- Leads oil from a valve block back into a hydraulic tank, below the surface so that it doesn't foam.
- Datum: the tank's level axis; x to the side, y up, z into the tank.
- Valve block: thread M12 x 1, 16 deep, in a face at z = 14, centred at (37.5, −27), fed by a 7 mm passage.
- Tank: pulls off along z over everything inside, through a neck of 120 bore.
- Pump: fills the space up to x = 23 and down to y = −38, its corner rounded at R11.
- Suction strainer: at z = 134, drawing at y = −50. Returning oil should enter far from it.
- Lowest oil level: y = −40.
- Up to 2.9 L/min at almost no pressure; mineral oil, about 64 °C by estimate.
- 2,000 a year.

The outlet must lie below y = −40, yet inside the neck's 60 mm radius. Straight down to y = −49, the leg would reach 66 from the axis. This one is 29 long and leans 40° toward the middle. Its mouth lies at y = −49, and its outermost corner is 58 from the axis. It passes the pump's rounded corner with about 2.5 mm to spare.

The bend sits at z = 40, 94 mm from the strainer's axis.

With almost no pressure inside, a moulded elbow does the job and comes out with thread and collar in one shot. PA6-GF30 withstands warm oil. Two cores form the bores and pull out of the two ends, each with 0.75° of draft. The narrowest point is 6.0 across, where 2.9 L/min flows at 48,300 / 28.7 = 1,700 mm/s.

The 17 mm collar seats on the block after 14 mm of thread. Where the leg then points is left to chance, as the start of the block's thread isn't held. With 5° less lean the leg would catch the tank's neck, with 8° more it would touch the pump, and 5° is only 0.014 mm on a pitch of 1 mm. So, before the pump is mounted, the pipe is screwed home, turned back by less than a turn until the leg leans 40°, and locked there with thread sealant. The gap of under 1 mm that this leaves at the collar does no harm inside the tank.

The model, in FreeCAD:

```python
"""Return pipe, drawn about its bend: the origin is at (37.5, -27, 40) from the tank's datum.

The leg is drawn straight down, along -y; in place, the pipe is turned 40 degrees about z, toward the middle.
"""

import math
import FreeCAD as App
import Part
from FreeCAD import Vector

SPIGOT_H = 14
PIPE_DRAFT = 0.75
PIPE_COLLAR_T = 2.5
RETURN_Z = 40

ORIGIN = Vector(0, 0, 0)
X_AXIS = Vector(1, 0, 0)


def elbow_cores(bore, run, drop):
    """The two bores, each narrowing toward the corner at the origin; the screwed leg's runs past it."""
    narrow, past, second = 2 * math.tan(math.radians(PIPE_DRAFT)), bore / 2, bore - 0.8
    run_core = Part.makeCone(bore / 2, (bore - narrow * (run + past)) / 2, run + past, Vector(0, 0, -run))
    drop_core = Part.makeCone((second - narrow * drop) / 2, second / 2, drop)
    return [run_core, drop_core.rotated(ORIGIN, X_AXIS, 90)]


d, bore, screwed, collar = 12, 7.6, 14, 17
run, drop = RETURN_Z - SPIGOT_H + 14, 29

seat = screwed - run
draft = (collar - d) / 4 * math.tan(math.radians(2 * PIPE_DRAFT))

pipe = Part.makeCylinder(d / 2, run + d / 2 + 0.5, Vector(0, 0, -run))
collar_parts = [
    Part.makeCone(d / 2, collar / 2, 2 * draft, Vector(0, 0, seat - draft)),
    Part.makeCylinder(collar / 2, PIPE_COLLAR_T - draft, Vector(0, 0, seat + draft)),
    Part.makeCone(collar / 2, d / 2, 1, Vector(0, 0, seat + PIPE_COLLAR_T)),
]
leg = Part.makeCylinder(d / 2, drop).rotated(ORIGIN, X_AXIS, 90)

pipe = pipe.multiFuse(collar_parts + [leg]).removeSplitter()
for core in elbow_cores(bore, run, drop):
    pipe = pipe.cut(core)

result = pipe
Part.show(result)
```
